Two free wheels carry a 24 g indoor quadcopter over floors, walls and ceilings, and only they may touch a flat surface, though the propellers reach 44.2 mm from the axle. Each turns dry on a fixed 1.5 rod; measured from the wheel's middle plane, a 3.4 spacer ends 10.7 inboard, and a retaining cap has a 2.9 boss ending 1.5 inboard and an 11 mm disc whose underside is 0.9 outboard. The wheel needs 0.4 of end float, must not fit the wrong way round, has to soften falls of 1 m, and should stay under 130 mm across. We need 200,000 a year, the same part for left and right.

A diameter of 100 keeps the propellers 5.8 off any flat surface. Falls call for a wheel that gives, and mass counts, so it is moulded PP with a rim only 3 wide and 1 thick. Five spokes carry it, each of two ribs 1 wide and 1.4 deep that meet at a cross bar and part again toward the rim.

The 1.7 bore runs in a sleeve from 1.7 to 10.5 inboard, so each end has 0.2 of float. That length limits wobble at the rim to about 1.6 each way. The cap's boss sits in a 3.2 pocket, too narrow for the 3.4 spacer, so a reversed wheel cannot seat. Five gussets stiffen the 20 mm hub, whose walls are 0.8.

Rim and spokes are widest at mid-plane, where a simple two-plate mould parts. The price of the slender spokes is sideways strength: I expect about 1 N, to be tested.

The model, in CadQuery:

```python
"""Wheel."""

import math
import cadquery as cq

WHEEL_D = 100
DEEP_DRAFT = 0.6
INSIDE_R = 0.25
SPACER_D = 3.4
HUB_BORE = 1.7
RIM_W, RIM_THICK = 3, 1
SPOKES, SPOKE_W, SPOKE_FACE, SPOKE_DEPTH = 5, 1, 0.7, 1.4
SPOKE_ROOT_ANGLE, FORK_R, FORK_ANGLE, SPOKE_END_ANGLE = 31, 34.5, 3.6, 7.8
HUB_D, HUB_EDGE, HUB_FACE, HUB_SKIRT, HUB_WALL = 20, 0.9, 1.5, -1.3, 0.8
SLEEVE_END, GUSSET_END, GUSSET_W = -10.5, -4.6, 1
CAP_D = 11
CAP_FACE = 1.7
CAP_GAP = 0.3
CAP_BOSS_END = -1.5
END_FLOAT = 0.2
HUB_POCKET = 3.2  # too narrow for the spacer, so that a reversed wheel leaves no rod for its cap


def polar(radius, angle):
    return cq.Vector(radius * math.cos(math.radians(angle)), radius * math.sin(math.radians(angle)), 0)


def section(profile):
    """A sketch with corners (x, z) or (x, z, fillet)."""
    points = [corner[:2] for corner in profile]
    sketch = cq.Sketch().polygon([*points, points[0]])
    for x, z, radius in (corner for corner in profile if len(corner) > 2):
        sketch = sketch.vertices(cq.selectors.NearestToPointSelector((x, z, 0))).fillet(radius).reset()
    return sketch


def turned(*profile):
    """A solid of revolution about z."""
    return cq.Workplane("XZ").placeSketch(section(profile)).revolve(360, (0, 0, 0), (0, 1, 0))


def web(width, *profile):
    """A flat rib of that width about the xz plane."""
    return cq.Workplane("XZ").polyline(profile).close().extrude(width / 2, both=True)


def hanging_rib(width, *profile):
    """A rib about the xz plane that has that width at its top and thins downward by its draft."""
    (left, *_, right), (bottom, *_, top) = (sorted(column) for column in zip(*profile))
    high, low = top + 0.1, bottom - 0.1
    foot = width / 2 - (high - low) * math.tan(math.radians(DEEP_DRAFT))
    return (
        cq.Workplane("YZ", origin=(left - 0.5, 0, 0))
        .polyline([(-width / 2, high), (-foot, low), (foot, low), (width / 2, high)])
        .close()
        .extrude(right - left + 1)
        .intersect(web(2 * width, *profile))
    )


def spoke():
    """Two ribs that run from the hub to a cross bar and part again toward the rim; they are widest at the parting."""
    path = [polar(HUB_D / 2 - HUB_WALL / 2, SPOKE_ROOT_ANGLE), polar(FORK_R, FORK_ANGLE), polar(WHEEL_D / 2 - RIM_THICK / 2, SPOKE_END_ANGLE)]
    wires = []
    for z, width in ((-SPOKE_DEPTH / 2, SPOKE_FACE), (0, SPOKE_W), (SPOKE_DEPTH / 2, SPOKE_FACE)):
        outer, inner = ([p + cq.Vector(0, side * width / 2, 0) for p in path] for side in (1, -1))
        bar = [inner[1] + (inner[k] - inner[1]).normalized() * (width / 2) for k in (0, 2)]
        half = [bar[0], inner[0], *outer, inner[2], bar[1]]
        points = [(p.x, p.y, z) for p in half] + [(p.x, -p.y, z) for p in reversed(half)]
        wires.append(cq.Wire.makePolygon([cq.Vector(*p) for p in points], close=True))
    return cq.Workplane(obj=cq.Solid.makeLoft(wires, True))


def around(part, start_angle=0):
    """One copy of the part for each spoke, about z."""
    shape = part.val()
    return cq.Workplane("XY").polarArray(0, start_angle, 360, SPOKES).eachpoint(lambda loc: shape.moved(loc))


def make_wheel():
    """About its axle, z outward from the middle of the rim."""
    r, hub, edge = WHEEL_D / 2, HUB_D / 2, RIM_W / 2
    recess, seat = CAP_D / 2 + CAP_GAP, CAP_FACE - HUB_WALL - 0.2
    pocket, thrust = HUB_POCKET / 2, CAP_BOSS_END - END_FLOAT
    back, boss_end, bore, sleeve = seat - HUB_WALL, thrust - HUB_WALL, HUB_BORE / 2, SPACER_D / 2
    gusset = hanging_rib(GUSSET_W, (sleeve - 0.3, boss_end + 0.4), (sleeve - 0.3, GUSSET_END), (sleeve + 0.3, GUSSET_END), (hub - HUB_WALL / 2, HUB_SKIRT + 0.3), (hub - HUB_WALL / 2, HUB_EDGE - 0.4),
                         (recess + 0.5, HUB_FACE - 0.6), (recess + 0.5, back + 0.3), (pocket + 0.4, back + 0.3), (pocket + 0.4, boss_end + 0.4))
    wheel = turned((r, 0), (r - 0.08, edge, 0.25), (r - RIM_THICK + 0.12, edge, 0.25), (r - RIM_THICK, 0), (r - RIM_THICK + 0.12, -edge, 0.25), (r - 0.08, -edge, 0.25))
    wheel = wheel.union(
        turned((bore, thrust), (pocket, thrust), (pocket + 0.03, seat), (recess, seat, INSIDE_R), (recess + 0.05, HUB_FACE), (recess + 1.4, HUB_FACE), (hub - 0.05, HUB_EDGE, 0.3), (hub, 0),
               (hub - 0.05, HUB_SKIRT), (hub - HUB_WALL + 0.05, HUB_SKIRT), (hub - HUB_WALL, HUB_EDGE - HUB_WALL, INSIDE_R), (recess + HUB_WALL, HUB_FACE - HUB_WALL, INSIDE_R), (recess + HUB_WALL - 0.05, HUB_SKIRT + 0.4),
               (recess + 0.05, HUB_SKIRT + 0.4), (recess, back, INSIDE_R), (pocket + HUB_WALL + 0.05, back, INSIDE_R), (pocket + HUB_WALL, boss_end, 0.3), (sleeve + 0.08, boss_end, INSIDE_R), (sleeve, SLEEVE_END),
               (bore + 0.25, SLEEVE_END), (bore + 0.08, SLEEVE_END + 0.3)))
    wheel = wheel.union(around(spoke()))
    # gussets inside the hub, between the spokes
    return wheel.union(around(gusset, start_angle=180 / SPOKES))


result = make_wheel()
```
